- Skin of the turning arm of a camera head: a low foot and an upright. Origin: pan axis at the floor, x toward the upright, y to the rear, z up.
- It slides over the finished frame along x; a cover closes it at x 97.
- Inside the foot: frame up to 119 wide, nose radius 58, pan drive up to z 111, cables up to z 123 within y ±14. Inside the upright: frame with its back at x 66.5, and the tilt drive on it.
- Frame: M3 screws at (y, z) (±38.5, 266), (−27, 130.5), (28.5, 130.5), meeting faces at x 73.5.
- Cover: M3 at (±53, 229), (±24.7, 284), (−50, 141.5), faces at x 80.
- A Ø68 flange turns at z 241, x 55 to 60.5.
- Rear window z 104 to 204 from x 80; front lamp 48 × 10.8 at z 106, centred on x 97.
- Fixed base up to z 59. A tray sweeps x below 55, down to z 141 at its stops; of what it carries, the lens motor comes down to z 133 over the foot's nose, and the end of the rod to z 129 over the foot's front rim.
- Lifted by hand: 85 N. 2,000 yearly.

The frame carries the camera, so this part only has to enclose, survive handling and take screws. Die-cast A380 with 2.5 mm walls does that, and it spreads the heat of the drives better than plastic.

It is open below and toward the cover, so the mould pulls along the same x axis on which the housing slides on. All bosses stand along that axis, and only their threads are machined.

The foot follows its contents: a deck at z 119.5 over the pan drive and a raised pad at z 129.5 over the cables, still below the tray's sweep; the end of the rod passes in front of the pad. Its underside at z 60 or above clears the base by over 1 mm.

The upright's wall is at x 63.5, with a ring round a Ø70 hole, 1 mm behind the flange. At the seam the wall is stepped back to 1.2 mm for the cover's lip. Three concave ramps join the foot to the upright.

CAD program (CadQuery, mm):

```python
"""Housing."""

import math
import cadquery as cq

HEIGHT, TILT_Z = 300, 241
WALL = 2.5
TAP_DRILL = {3: 2.5, 4: 3.3, 5: 4.2, 6: 5}
HALF_W, NOSE_R, UNDER_Z = 62.5, 61, 60
INNER_X = 63.5
SEAM_X = 97
ARCH_Z = HEIGHT - HALF_W
SIDE_SLOPE = (HALF_W - NOSE_R) / SEAM_X
CROWN_DRAFT = 0.8
BEVEL_Z, DECK_Z, DECK_R, PAD_R, PAD_STEP_Z, PAD_Z, PAD_TOP_R = 103.5, 119.5, 50.5, 29.5, 123, 129.5, 22.5
INNER_EDGE_R, ROOT_BLEND = 5, 2
RAMPS, RAMP_R, RAMP_EDGE_R = ((0, 24, PAD_Z), (38, 11, DECK_Z), (-38, 11, DECK_Z)), 9, 0.8  # solid ramps with a concave face, up to the upright: middle, width and the height that they rise from
HUB_HOLE_R, HUB_RING_R, HUB_RING_X = 35, 38, 61.5
COVER_SCREWS = ((-53, 229), (-24.7, 284), (24.7, 284), (53, 229), (-50, 141.5))
COVER_BOSS_X = 80
LIP_H = 2
LIP_W = 1.2
TALLY_Z = 106
TALLY_H = 48
TALLY_W = 10.8
WINDOW_X0, WINDOW_X1, WINDOW_Z0, WINDOW_Z1 = 80, 118.5, 104, 204  # for the arm panel
CHASSIS_SCREWS, CHASSIS_BOSS_X = ((-38.5, 266), (38.5, 266), (-27, 130.5), (28.5, 130.5)), 73.5


def tan(degrees):
    return math.tan(math.radians(degrees))


def box(x0, x1, y0, y1, r=0):
    return [(x0, y0, r), (x1, y0, r), (x1, y1, r), (x0, y1, r)]


def both(half):
    """A right half, from bottom to top, and its mirror image."""
    return [*half, *((-p[0], *p[1:]) for p in reversed(half))]


def corners(points):
    """Each corner as (place, radius, way in, way out, turn in radians)."""
    spots = [cq.Vector(p[0], p[1]) for p in points]
    for k, p in enumerate(points):
        a, b = (spots[k] - spots[k - 1]).normalized(), (spots[(k + 1) % len(spots)] - spots[k]).normalized()
        yield spots[k], p[2] if len(p) > 2 else 0, a, b, math.atan2(a.cross(b).z, a.dot(b))


def inset(points, by, least=0.5):
    """The outline moved inward, with concentric corners."""
    moved = []
    for spot, r, a, b, turn in corners(points):
        p = spot + cq.Vector(-a.y - b.y, a.x + b.x) * (by / (1 + a.dot(b)))
        moved.append((p.x, p.y, max(r - math.copysign(1, turn) * by, least) if r else 0))
    return moved


def outline(points, z=0, plane="XY"):
    """The closed wire of an outline."""
    ends = []
    for spot, r, a, b, turn in corners(points):
        reach = r * math.tan(abs(turn) / 2)
        middle = spot + (b - a).normalized() * (r * (1 / math.cos(turn / 2) - 1)) if reach > 1e-6 else None
        ends.append((spot - a * reach, middle, spot + b * reach))
    first = ends[0][0]
    wire = cq.Workplane(plane).workplane(offset=z).moveTo(first.x, first.y)
    for (_, middle, end), (after, _, _) in zip(ends, ends[1:] + ends[:1]):
        if middle is not None:
            wire = wire.threePointArc(middle, end)
        if (after - end).Length > 1e-6:
            wire = wire.lineTo(after.x, after.y)
    return wire.close()


def loft(outlines, ruled=False):
    return cq.Workplane(obj=cq.Solid.makeLoft([o.val() for o in outlines], ruled))


def prism(points, z0, z1, draft=0, plane="XY"):
    """The outline at z0 drawn to z1, narrowing by the draft."""
    if not draft:
        return outline(points, z0, plane).extrude(z1 - z0)
    narrow = inset(points, abs(z1 - z0) * tan(draft), 0.2)
    return loft([outline(points, z0, plane), outline(narrow, z1, plane)], ruled=True)


def turned(profile, plane="XY", spots=((0, 0),), angle=360):
    """A profile of (r, z) corners revolved about the plane's normal, at each spot."""
    body = outline(profile, 0, "XZ").revolve(angle, (0, 0, 0), (0, 1, 0)).val()
    return cq.Workplane(plane).pushPoints(spots).eachpoint(lambda place: body.moved(place), True)


def pegs(d, z0, z1, spots=((0, 0),), draft=0, plane="XY"):
    """Round bosses or holes, d across at z0 and narrowing toward z1."""
    far = d / 2 - abs(z1 - z0) * tan(draft)
    return turned([(0, z0), (d / 2, z0), (far, z1), (0, z1)], plane, spots)


def drilled(d, z0, z1, spots, plane="XY", drill=None, depth=None):
    """Blind holes, d across from z0 to z1; a tapped one runs on at its drill's size to the depth. They end in the drill's point."""
    way, r = math.copysign(1, z1 - z0), (drill or d) / 2
    end = z0 + way * depth if depth else z1
    run_on = [(r, z1), (r, end)] if depth else []
    return turned([(0, z0), (d / 2, z0), (d / 2, z1), *run_on, (0, end + way * r / tan(59))], plane, spots)


def upright_slot(x, y0, y1, w):
    return box(x - w / 2, x + w / 2, y0, y1, w / 2)


def arched(profile, centre_z, bottom_z):
    """A profile of (r, x) corners swung over the top about an axis along x, and drawn straight down on both sides."""
    head = turned(profile, "YZ", [(0, centre_z)], 180)
    section = both(profile[1:-1])
    across = cq.Plane(origin=(0, 0, centre_z), xDir=(0, 1, 0), normal=(0, 0, -1))
    return head.union(prism(section, 0, centre_z - bottom_z, plane=across))


def crown_half():
    slope = (DECK_Z - BEVEL_Z) / (NOSE_R - DECK_R)
    return [(0, 40), (NOSE_R + 8, 40), (NOSE_R + 8, BEVEL_Z - 8 * slope), (DECK_R, DECK_Z, 1.5), (PAD_R, DECK_Z, 0.8), (PAD_R - 0.2, PAD_STEP_Z, 1), (PAD_TOP_R, PAD_Z, 1.5), (0, PAD_Z)]


def root_blend():
    """Where the crown meets the upright; it runs out before the upright's rounded edges."""
    section = both([(y + INNER_X * SIDE_SLOPE, z + INNER_X * tan(CROWN_DRAFT), *rest) for y, z, *rest in crown_half()[1:-1]])
    sections = [outline(inset(section, -ROOT_BLEND * out), INNER_X - ROOT_BLEND * before, "YZ") for before, out in ((1.1, -0.1), (0.3, 0.3), (-0.1, 1.1))]
    half = side_y(INNER_X) - INNER_EDGE_R
    return loft(sections).intersect(prism([(INNER_X - 3, 5 - half), (INNER_X + 0.5, -half), (INNER_X + 0.5, half), (INNER_X - 3, half - 5)], BEVEL_Z, PAD_Z + 5))


def ramp(y, width, z):
    """A solid ramp with a concave face from the foot up to the upright, with rounded edges and drafted sides."""
    floor = z + INNER_X * tan(CROWN_DRAFT) - 0.6
    centre = cq.Plane(origin=(INNER_X - RAMP_R + 0.4, 0, floor + RAMP_R), xDir=(0, 0, -1), normal=(0, -1, 0))
    band = box(RAMP_R, RAMP_R + 5, -y - width / 2, -y + width / 2, RAMP_EDGE_R)
    band[1:3] = [(RAMP_R + 5, -y - width / 2 - 1.5), (RAMP_R + 5, -y + width / 2 + 1.5)]
    sweep = turned(band, centre, angle=90)
    return sweep.intersect(prism(box(INNER_X - RAMP_R, INNER_X + 1, y - width, y + width), floor - 1, floor + RAMP_R))


def crown(t):
    """The foot's bevel, deck and pad, t inside the skin; they rise toward the seam by the draft."""
    half = crown_half()
    if t:
        half = [half[0], *inset([p[:2] for p in half], t)[1:4], (PAD_R - t, DECK_Z - t), (PAD_R - 0.2 - t, PAD_STEP_Z - 0.45 * t), (PAD_TOP_R - 0.4 * t, PAD_Z - t), (0, PAD_Z - t)]
    reach = SEAM_X + 10
    near, far = (both([(p[0] + grow, *p[1:]) for p in half[1:-1]]) for grow in (0, reach * SIDE_SLOPE))
    run = loft([outline(near, 0, "YZ"), outline(far, reach, "YZ")], ruled=True)
    nose = turned(half, cq.Plane(origin=(0, 0, 0), xDir=(0, 1, 0), normal=(0, 0, 1)), angle=180)
    return nose.union(run).rotate((0, 0, DECK_Z), (0, 1, DECK_Z), -CROWN_DRAFT)


def side_y(x, t=0):
    return NOSE_R + x * SIDE_SLOPE - t


def housing_body(t):
    """The housing's outside, or what lies t inside it; that runs on below and past the seam."""
    end, low = SEAM_X + bool(t), UNDER_Z - 5
    under = UNDER_Z - 4 * bool(t)
    return (
        cq.Workplane("XY")
        .workplane(offset=low)
        .moveTo(0, NOSE_R - t)
        .threePointArc((t - NOSE_R, 0), (0, t - NOSE_R))
        .lineTo(end, -side_y(end, t))
        .lineTo(end, side_y(end, t))
        .close()
        .extrude(PAD_Z + 10 - low)
        .intersect(crown(t))
        .union(arched([(0, INNER_X + t), (side_y(INNER_X + t, t), INNER_X + t, INNER_EDGE_R - t), (side_y(end, t), end), (0, end)], ARCH_Z, low + 10))
        .cut(prism([(-70, 40), (SEAM_X + 2, 40), (SEAM_X + 2, under), (-70, under + 1.5)], -70, 70, plane="XZ"))
    )


def arch_band(r, x0, x1, lean):
    """A band along the arch and both sides, for the lip of the seam."""
    return arched([(0, x0), (r - lean, x0), (r, x1), (0, x1)], ARCH_Z, UNDER_Z + 12)


def tally_notch():
    return prism(upright_slot(SEAM_X, TALLY_Z - TALLY_H / 2, TALLY_Z + TALLY_H / 2, TALLY_W), HALF_W - WALL - 0.6, HALF_W + 1, plane="XZ")


def panel_window():
    window = [(WINDOW_X0, WINDOW_Z0 + 0.6, 3), (SEAM_X, WINDOW_Z0), (WINDOW_X1, WINDOW_Z0 + 0.6, 3), (WINDOW_X1, WINDOW_Z1 - 0.6, 3), (SEAM_X, WINDOW_Z1), (WINDOW_X0, WINDOW_Z1 - 0.6, 3)]
    return prism(window, -HALF_W + WALL + 1.5, -HALF_W - 1, plane="XZ")


def hub_hole():
    return pegs(2 * HUB_HOLE_R + 0.6, INNER_X + WALL + 0.5, HUB_RING_X, [(0, TILT_Z)], 3.5, "YZ")


def tie(y, z, x0, x1, w, length):
    """A rib from a screw boss out to the side wall or the arch."""
    out = math.atan2(max(z - ARCH_Z, 0), y)
    plane = cq.Plane(origin=(0, y, z), xDir=(0, math.cos(out), math.sin(out)), normal=(1, 0, 0))
    return prism(box(0, length, -w / 2, w / 2), x0, x1, 1.5, plane)


def cast_housing():
    room = housing_body(WALL).cut(pegs(7.8, INNER_X + 1, COVER_BOSS_X, COVER_SCREWS, 2.5, "YZ"))
    for y, z in COVER_SCREWS:
        room = room.cut(tie(y, z, INNER_X + 1, COVER_BOSS_X - 2, 2.6, 12))
    room = room.cut(pegs(7.6, INNER_X + 1, CHASSIS_BOSS_X, CHASSIS_SCREWS, 3, "YZ"))
    room = room.union(arch_band(HALF_W - LIP_W, SEAM_X - LIP_H, SEAM_X + 1, 0.15))

    housing = housing_body(0).union(root_blend())
    housing = housing.union(pegs(2 * HUB_RING_R + 1, INNER_X + 0.5, HUB_RING_X, [(0, TILT_Z)], 12, "YZ"))
    for place in RAMPS:
        housing = housing.union(ramp(*place))
    return housing.cut(room).cut(hub_hole()).cut(tally_notch()).cut(panel_window())


COVER_TAP, CHASSIS_TAP = (8.5, 10), (6.3, 7.3)  # depths of thread and drill

housing = cast_housing()
for spots, top, (thread, depth) in ((COVER_SCREWS, COVER_BOSS_X, COVER_TAP), (CHASSIS_SCREWS, CHASSIS_BOSS_X, CHASSIS_TAP)):
    housing = housing.cut(drilled(3, top, top - thread, spots, "YZ", TAP_DRILL[3], depth))

result = housing
```
